- A gyroscopic toy weighing 190 g falls on its side often. This piece keeps its flywheel off the table on one side.
- Datum: the flywheel's axis at the lower plate's top face, x outward, z up.
- The flywheel is 79.1 mm across and spins at 6,000 rpm between z 2.5 and 13.5. Keep at least 1 mm from it.
- Lower plate: two holes at (28.5, ±34.5), 4 mm deep, with narrow lands 2.9 mm apart that yield to a 3 mm peg.
- Upper plate: underside at z 16.5, with 3.2 mm holes above the lower ones, 4.5 mm deep. It is lowered on after this piece is in place, and other posts set its height.
- Reach no further out than x 52.
- 400,000 a year, used indoors.

The flywheel has to stay visible yet never touch the table, so I use two curved rails instead of a wall. They are 3.5 mm round, with 9.1 mm between them, and bulge to x 43 at their middle. Their inner side is then at 41.25 mm, 1.7 mm clear of the flywheel, and their outer side at 44.75 mm meets the table first. Two uprights, 8 mm either side of the middle, tie the rails together.

Each end is a post with a 3 mm peg up and down. The lower pegs press into the lands and hold the guard upright while the upper plate comes down over the others. The posts stop 0.15 mm short of that plate, so they do not hold it up.

It is injection moulded in ABS. The mould opens along x, its parting follows the rails' arc, and the posts are drafted both ways from there.

The model, in OpenSCAD:

```openscad
// Guard. Side guard, about the flywheel's axis; z = 0 is the lower plate's top face.

$fn = 96;

wall = 1.5;
draft = 0.6;
play = 0.1;  // on each side of a moulded fit
lead_in = 0.3;
base_z = 48.5;
base_h = 4;
post_h = 11;
deck_z = base_z - base_h + 2 * post_h;
socket_h = 3;
peg_d = 3;
guard_x = 28.5;
guard_y = 34.5;
guard_bulge = 43;
rail_d = 3.5;
rail_inset = 1.95;
upright_y = 8;
upright = [2.8, 2.3, 0.4];  // across, along, corner radius
end_post = [3.8, 3.8, 1];
guard_h = deck_z - wall - base_z;
guard_r = (pow(guard_bulge - guard_x, 2) + pow(guard_y, 2)) / (2 * (guard_bulge - guard_x));

// How far a drafted wall leans over that height.
function lean(height, angle = draft) = abs(height) * tan(angle);

// A plain peg up from z = 0, with a lead-in.
module stub(d, length) {
    rotate_extrude()
        polygon([
            [0, 0],
            [d / 2, 0],
            [d / 2, length - lead_in],
            [d / 2 - lead_in, length],
            [0, length]
        ]);
}

// The section of a flat-sided post, drafted both ways along x.
module flat_post(size) {
    across = size[0];
    along = size[1];
    corner = size[2];
    side = [
        [across / 2, lean(2 * across) - along / 2],
        [across / 2, along / 2 - lean(2 * across)],
        [0, along / 2]
    ];
    offset(r = corner)
        offset(delta = -corner)
            polygon(concat(side, [for (p = side) -p]));
}

centre = guard_bulge - guard_r;
half = asin(guard_y / guard_r);
x = centre + sqrt(pow(guard_r, 2) - pow(upright_y, 2));

module rail() {
    translate([centre, 0, 0])
        rotate([0, 0, -half])
            rotate_extrude(angle = 2 * half, $fn = 480)
                translate([guard_r, 0])
                    circle(d = rail_d, $fn = 96);
}

union() {
    for (side = [-1, 1]) {
        translate([guard_x, side * guard_y, 0]) {
            linear_extrude(height = guard_h - 1.5 * play)
                flat_post(end_post);
            stub(peg_d, guard_h + wall + socket_h - lead_in);
            rotate([180, 0, 0])
                stub(peg_d, base_h - play);
        }
        translate([x, side * upright_y, rail_inset])
            linear_extrude(height = guard_h - 2 * rail_inset)
                flat_post(upright);
    }
    for (z = [rail_inset, guard_h - rail_inset])
        translate([0, 0, z])
            rail();
}
```
